Two side plates on the height carriage of a stand-up wheelchair hold the lift's four fixed pivots. They stand 43 mm apart inside, behind an upright carriage plate. Take x rearward from that plate's rear face and z up from its lower edge; its top is at z 387.

All pins are 10 mm, at these places:
- lower chest bar: x 28, z 366
- upper chest bar: x 6, z 406
- seat arm: x 243, z 204
- actuator foot: x 96, z 26

A cross plate joins the pair at x 50 to 56, z 17 to 357. The actuator's motor and gearbox are wider than the gap and sweep through x 94 to 197, z 41 to 207.

Worst loads on the pair are 3.5 kN forward at the seat pin, 4.5 kN rearward at the lower bar's pin and 4.5 kN down at the foot. The pins must line up across both plates. Indoor use with splashes. Make 1,000 a year.

The motor decides the outline. The plate can't go straight from the carriage to the seat pin, so an arm passes above the motor at z 278 to 335 and then turns down to the pin. Its front edge there is at x 214, 17 mm clear of the motor's sweep. A short nose at the bottom carries the actuator's foot. The foot pin's hole is the only one in the nose, as no screw or tie goes through it.

The arm is weakest where it leaves the cross plate, 57 mm high. The seat pin pushes 3.5 kN at 102 mm below its middle, which is 359 N·m. Two 6 mm plates give 6,500 mm³, so about 55 MPa, and 5 more from the direct push. S355 has ample reserve for welds and repeated lifts.

The upper bar's pin is only 6 mm behind the carriage plate, so the cheek runs on over that plate's top edge to leave metal round the hole.

Laser cutting suits an outline like this and needs no tool. Both plates are the same. The pin holes are reamed in line after welding, because welding would pull them out of line.

The model, in FreeCAD:

```python
"""Cheek, in side view: x runs rearward and y up. The brief's zero, the carriage plate's rear face at its lower edge, lies at (84, 328)."""

import math
import FreeCAD as App
import Part
from FreeCAD import Vector

COLUMN_X = 47
RAIL_SEAT = 1
RAIL_X = COLUMN_X - RAIL_SEAT
PLATE_T = 6
THICK_T = 8
BLOCK_H = 30
CARRIAGE_X = RAIL_X + BLOCK_H
CARRIAGE_Z = 328
CARRIAGE_TOP = 715
CHEEK_X = CARRIAGE_X + THICK_T
PIN_D = 10
LOWER_PIVOT, UPPER_PIVOT, SEAT_PIVOT, ACTUATOR_FOOT = (112, 694), (90, 734), (327, 532), (180, 354)
CHEEK_NOSE_Z = 342
CHEEK = [(CHEEK_X, CARRIAGE_Z), (112, CARRIAGE_Z, 6), (142, CHEEK_NOSE_Z, 6), (192, CHEEK_NOSE_Z, 11), (192, 362, 10), (144, 384, 6), (144, 606, 6), (268, 606, 20), (298, 565, 20),
         (298, 503, 28), (357, 503, 28), (366, 574, 20), (304, 663, 30), (144, 663, 6), (139, 700, 10), (106, 749, 12), (75, 749, 13), (75, 722, 4), (CHEEK_X, CARRIAGE_TOP + 2)]


def outline(corners, z):
    points, runs = [Vector(c[0], c[1], z) for c in corners], []
    for k, (p, c) in enumerate(zip(points, corners)):
        a, b = (points[k - 1] - p).normalize(), (points[(k + 1) % len(points)] - p).normalize()
        half, r = a.getAngle(b) / 2, c[2] if len(c) > 2 else 0
        if r:
            middle = (a + b).normalize()
            runs.append((p + a * (r / math.tan(half)), p + middle * (r / math.sin(half) - r), p + b * (r / math.tan(half))))
        else:
            runs.append((p,))
    edges = []
    for before, run in zip([runs[-1], *runs], runs):
        if (before[-1] - run[0]).Length > 1e-6:
            edges.append(Part.LineSegment(before[-1], run[0]).toShape())
        if len(run) > 1:
            edges.append(Part.Arc(*run).toShape())
    return Part.Face(Part.Wire(edges))


CHEEK_PINS = [LOWER_PIVOT, UPPER_PIVOT, SEAT_PIVOT, ACTUATOR_FOOT]

cheek = outline(CHEEK, -PLATE_T / 2).extrude(Vector(0, 0, PLATE_T))
for x, y in CHEEK_PINS:
    cheek = cheek.cut(Part.makeCylinder(PIN_D / 2, PLATE_T + 2, Vector(x, y, -PLATE_T / 2 - 1)))

result = cheek
Part.show(result)
```
